To tension a drive belt, two M4 screws pull its sliding clamp toward this part, which is fixed to the end of a block. Heights count from the block's lower edge. The block's face is 62 mm wide and 48 mm high, with a channel 36 mm wide and 10 mm deep in its top; it has M5 threads at x = ±25, 10 and 38 mm up, and 5 mm dowels at x = ±25, 24 mm up, standing out 6 mm. The clamp's M4 threads lie at x = ±7.5, 53 mm up, and begin about 5 mm behind the face. Together the screws pull up to 1,665 N toward the block. 400 a year, indoors.

The tension screws pull 5 mm above the block's top edge, so they tip the plate over that edge and the M5 screws must hold it. The upper two sit 10 mm below the edge. Even alone they carry only 1,665 x 5 / 10 = 833 N, about 420 N each, and a tightened M5 clamps with some 4,000 N. The plate itself must bridge the channel. Each M4 pulls 833 N at 10.5 mm from the channel's edge, which gives 8.7 N m. Beside the M4 counterbores, 12 mm of the upper 20 mm keeps its full 10 mm thickness. That gives about 44 MPa, so 6061 is ample.

It is milled from plate and anodised: 62 mm wide like the block, and 58 mm high to reach past the tension screws. The upper corners are rounded to 3 mm.

All heads are sunk, 5 mm for the M5 screws and 4.5 mm for the M4, so nothing sticks out of the moving end. The dowel holes go right through with a slip fit. They place the plate so that the tension screws meet the clamp's threads squarely.

The part in build123d (millimetres):

```python
"""End plate. Bolts to the block's end face at y = 0 and anchors the tension screws."""

from build123d import *

CLEARANCE = {3: 3.4, 4: 4.5, 5: 5.5, 8: 9, 12: 13.5}
COUNTERBORE = {3: 6.5, 4: 8, 5: 9.5, 8: 14, 12: 20}
SINK = {3: 3.3, 4: 4.5, 5: 5.5, 8: 8.5, 12: 13}  # depth of the counterbore
REAM_STOCK, REAM_RUN_OUT = 0.2, 1
EDGE = 0.4  # broken edges
EASY = 0.02
PLATE = 10  # thickness
BLOCK_W, BLOCK_L, BLOCK_H = 62, 40, 48
TOOL_X = 25
TOOL_ROWS = 28
TOOL_PIN = 5
END_PLATE_H, END_PLATE_CORNER = BLOCK_H + PLATE, 3
END_PLATE_SINK = 5
TENSION_X = 7.5
Y = Vector(0, 1, 0)
BOTH = (-1, 1)


def corners(x, y, z):
    return [(i * x, j * y, z) for i in BOTH for j in BOTH]


BLOCK_TOOL_HOLES = [(x, -BLOCK_L / 2, BLOCK_H / 2 + z) for x, z, _ in corners(TOOL_X, TOOL_ROWS / 2, 0)]
BLOCK_TOOL_PINS = [(s * TOOL_X, -BLOCK_L / 2, BLOCK_H / 2) for s in BOTH]
END_PLATE_SCREWS = [(x, PLATE, z) for x, _, z in BLOCK_TOOL_HOLES]
END_PLATE_PINS = [(x, 0, z) for x, _, z in BLOCK_TOOL_PINS]
END_PLATE_TENSION = [(s * TENSION_X, PLATE, BLOCK_H + PLATE / 2) for s in BOTH]


def on_face(normal, points):
    return Locations(*[Plane(origin=point, z_dir=normal) for point in points])


def reamed_hole(d, depth, blind=True):
    CounterSinkHole(d / 2, d / 2 + EDGE, depth, counter_sink_angle=90)
    if blind:
        Hole((round(d) - REAM_STOCK) / 2, depth + REAM_RUN_OUT)


def screw_seat(d, through, sink=None):
    CounterBoreHole(CLEARANCE[d] / 2, COUNTERBORE[d] / 2, sink or SINK[d], through)


def rims(part, axis):
    """The outlines of the two faces that lie furthest apart along the axis."""
    faces = part.faces().filter_by(axis).group_by(axis)
    return [edge for face in (*faces[0], *faces[-1]) for edge in face.outer_wire().edges()]


with BuildPart() as plate:
    Box(BLOCK_W, PLATE, END_PLATE_H, align=(Align.CENTER, Align.MIN, Align.MIN))
    fillet(plate.edges().filter_by(Axis.Y).group_by(Axis.Z)[-1], END_PLATE_CORNER)
    chamfer(rims(plate, Axis.Y), EDGE)
    with on_face(Y, END_PLATE_SCREWS):
        screw_seat(5, PLATE, END_PLATE_SINK)
    with on_face(Y, END_PLATE_TENSION):
        screw_seat(4, PLATE)
    with on_face(-Y, END_PLATE_PINS):
        reamed_hole(TOOL_PIN + EASY, PLATE, blind=False)

result = plate.part
```
